At each corner of a rail cart two track rollers flank the running bar and keep the cart on line. This part carries the pair on the rail that guides. It is joined to an upright steel plate, 260 mm wide, on the cart's end.

- Datum: the bar's centre line and the upright plate's outer face.
- The bar is 70 mm wide. The rollers are 72 mm in diameter and hang below the part, with 0.5 mm of play each.
- Each has an M24 stud, 49.5 mm long. A 12 mm spacer and a 19 mm nut, 36 mm across flats, share that length with the part.
- Side push on one roller: 3.1 kN, a tenth of the laden weight, acting 35 mm below the part's middle.
- A spanner must reach the nuts from above.

The plant needs 80 a year.

The play fixes the holes: 35 + 36 + 0.5 = 71.5 mm to each side of the bar's centre line. Welding could pull them out of place by more than that play, so they are drilled and reamed to 24 mm afterwards.

The stud leaves 49.5 − 12 − 19 = 18.5 mm for the part, and 15 mm plate fits that with some thread to spare. The side push makes 3.1 × 35 = 109 N m. Across the hole, where 66 mm of the depth remain, that is about 44 MPa, so S235 does.

The holes lie 50 mm from the upright plate, which leaves about 29 mm beside each nut for a spanner. The shelf is 90 mm deep, with 28 mm of plate in front of each hole, and as wide as the upright plate, so the weld runs along its whole back edge. The front corners are rounded by 12 mm. The blank is laser cut.

The model, in OpenSCAD:

```openscad
// Right corner shelf.

$fn = 96;

BAR_W = 70;
CORNER_T = 15;
CORNER_W = 260;
CORNER_R = 12;
SHELF_D = 90;
GUIDE_D = 72;
GUIDE_STUD = 24;
GUIDE_Y = 50;
GUIDE_PLAY = 0.5;  // the right rail guides
GUIDE_X = (BAR_W + GUIDE_D) / 2 + GUIDE_PLAY;
SIDES = [-1, 1];
eps = 0.01;

module outline() {
    hull() {
        translate([-CORNER_W / 2, 0])
            square([CORNER_W, SHELF_D - CORNER_R]);
        for (s = SIDES)
            translate([s * (CORNER_W / 2 - CORNER_R), SHELF_D - CORNER_R])
                circle(r = CORNER_R);
    }
}

module shelf() {
    difference() {
        linear_extrude(height = CORNER_T)
            outline();
        for (s = SIDES)
            translate([s * GUIDE_X, GUIDE_Y, -eps])
                cylinder(d = GUIDE_STUD, h = CORNER_T + 2 * eps);
    }
}

shelf();
```
